A wheel's gearmotor hangs inside a robot's chassis from four M6 hexagon posts, 45 mm long, and this part joins the two. On the motor's axis, the gearhead has a 40 mm spigot 3 mm high and four M5 threads on a 52 mm circle, at 45 degrees to the posts' rectangle; its body is 62 mm across. The posts stand on that rectangle, 30 mm along the belt's pull and 76 mm across it. At peak torque the belt pulls with about 880 N, 27 mm from the part's mid-plane. The place is dry but not sealed, and we need 120 a year, two to a robot.

The belt's pull tries to tilt the motor: 880 × 27 = 24 N m, which the posts take over their short spacing of 30 mm, so about 400 N each. Between the gearhead's screws and the posts lie some 20 mm of plate. In 4 mm steel, with 18 mm of width left beside the holes for each post, that is 8,000 N mm on 49 mm³, or roughly 160 MPa at peak, which S235 bears. Steel is also stiff enough to keep the belt from running off to one side.

The outline is a plain 64 × 96 mm rectangle with 14 mm corners, just wider than the gearhead. The 40.2 mm hole centres the motor on its spigot, and the screws only clamp, through 5.5 and 6.6 mm holes. Every feature is a through cut, so a laser makes it in one go. Zinc plating keeps rust off.

The part in CadQuery (millimetres):

```python
"""Motor plate."""

import cadquery as cq

THICK = 4
MOTOR_POSTS = (30, 76)
GEARHEAD_PCD = 52
CLEAR = {2: 2.4, 3: 3.4, 4: 4.5, 5: 5.5, 6: 6.6, 8: 9}

plate = (
    cq.Workplane("XY")
    .box(64, 96, THICK, centered=(True, True, False))
    .edges("|Z")
    .fillet(14)
    .faces(">Z")
    .workplane(origin=(0, 0, THICK))
    .hole(40.2)
    .polarArray(GEARHEAD_PCD / 2, 45, 360, 4)
    .hole(CLEAR[5])
    .rarray(*MOTOR_POSTS, 2, 2)
    .hole(CLEAR[6])
)

result = plate
```
